This plate fills part of the right side of a rover's frame and carries the pivot of that side's wheels. Take the pivot as datum, x forward, y up.

The frame's rails lie at y = -72 and y = 38, and its front post at x = 75. All have 6.2 mm slots, 6 mm deep, centred 10 mm behind the frame's outer face. A 20 × 20 mm bracket fills the upper front corner. Screws of 2.9 mm come through both rails at x = -43 and 21.

A round pivot mount, 52 mm in radius, sits flush on the frame's outer face. Four M4 bolts hold it, at radius 40 and at 30, 150, 210 and 330°. An 11.11 mm steel sleeve runs through the pivot.

At worst the whole rover, 133 N, stands on this side's wheels, 82 mm outside the frame. Five a year, for outdoor use.

The load is mostly a tilting moment: 133 × 0.082 = 10.9 N m. The wheels push the mount's outer end up, so it tilts on its upper edge. Its lower two bolts are 72 mm away and share 151 N. Printed PETG bears that easily, and at five a year a print needs no tooling.

The plate is 13 mm thick, so that its outer face is flush with the frame and the mount bears on both. Tongues 6 mm thick reach 4.5 mm into the slots of both rails and the post. The slots thus carry the plate along its edges, and the four tapping screws only keep it in place. Their pilot holes are 2.4 mm wide and 18.5 mm deep.

A 22 mm notch clears the corner bracket. The pivot's bore is 11.2 mm, an easy fit, because the sleeve carries the bolt's clamping force past the plastic. The plate is printed with its inner face down, where tongues and body share one flat face.

The model, in FreeCAD:

```python
"""Side plate right."""

import math

import FreeCAD as App
import Part
from FreeCAD import Vector

LEAD_IN = 0.5
PILOT = {2.2: 1.8, 2.9: 2.4, 3.5: 2.9}  # for tapping screws
CLEAR = {2.2: 2.6, 2.9: 3.4, 3: 3.4, 4: 4.5, 5: 5.5, 8: 8.4}
PROFILE = 20
FRAME_L, FRAME_W, FRAME_Z0, FRAME_Z1 = 360, 280, 155, 305
POST_X, RAIL_Y = (FRAME_L - PROFILE) / 2, (FRAME_W - PROFILE) / 2
INNER_X = POST_X - PROFILE / 2
SILL_Z, LINTEL_Z = FRAME_Z0 + PROFILE, FRAME_Z1 - PROFILE
TONGUE, PANEL_T = 4.5, 6  # floor and side plates lie in the slots
PIVOT_X = 85
PIVOT_Z = 247
PIVOT_SPACER_D = 11.112
PLATE_REAR_X, PLATE_Y = 28, RAIL_Y - PANEL_T / 2
PLATE_SCREWS = (42, 106)  # through the rails into the side plate's edges
MOUNT_BOLT_R = 40
MOUNT_BOLT_ANGLES = (30, 150, 210, 330)


def polar(r, angle, centre=(0, 0)):
    return centre[0] + r * math.cos(math.radians(angle)), centre[1] + r * math.sin(math.radians(angle))


def block(xs, ys, zs):
    return Part.makeBox(xs[1] - xs[0], ys[1] - ys[0], zs[1] - zs[0], Vector(xs[0], ys[0], zs[0]))


def pad(corners, lo, hi):
    """Extrudes a list of corners along z."""
    points = [Vector(x, y, lo) for x, y in corners]
    return Part.Face(Part.makePolygon(points + points[:1])).extrude(Vector(0, 0, hi - lo))


def seat(d, mouth, floor):
    """A bore along z with a lead-in at its mouth."""
    bore = Part.makeCylinder(d / 2, mouth - floor, Vector(0, 0, floor))
    lead_in = Part.makeCone(d / 2, d / 2 + LEAD_IN, LEAD_IN, Vector(0, 0, mouth - LEAD_IN))
    return [bore, lead_in]


MOUNT_BOLTS = [polar(MOUNT_BOLT_R, a) for a in MOUNT_BOLT_ANGLES]


def make_side_plate_right():
    back, front, low, high = PLATE_REAR_X - PIVOT_X, INNER_X - PIVOT_X, SILL_Z - PIVOT_Z, LINTEL_Z - PIVOT_Z
    notch = PROFILE + 2
    thickness = FRAME_W / 2 - PLATE_Y
    plate = pad([(back, low), (front, low), (front, high - notch), (front - notch, high - notch), (front - notch, high), (back, high)], 0, thickness)
    plate = plate.multiFuse([
        block((back, front - notch), (low - TONGUE, high + TONGUE), (0, PANEL_T)),
        block((front, front + TONGUE), (low + 1, high - notch - 12), (0, PANEL_T)),
    ]).removeSplitter()
    for lo, hi in ((low - TONGUE, low + 14), (high - 14, high + TONGUE)):
        for x in PLATE_SCREWS:
            plate = plate.cut(Part.makeCylinder(PILOT[2.9] / 2, hi - lo, Vector(x - PIVOT_X, lo, PANEL_T / 2), Vector(0, 1, 0)))
    for tool in seat(PIVOT_SPACER_D + 0.1, thickness, 0):
        plate = plate.cut(tool)
    for x, y in MOUNT_BOLTS:
        plate = plate.cut(Part.makeCylinder(CLEAR[4] / 2, PROFILE, Vector(x, y, 0)))
    return plate


result = make_side_plate_right()
Part.show(result)
```
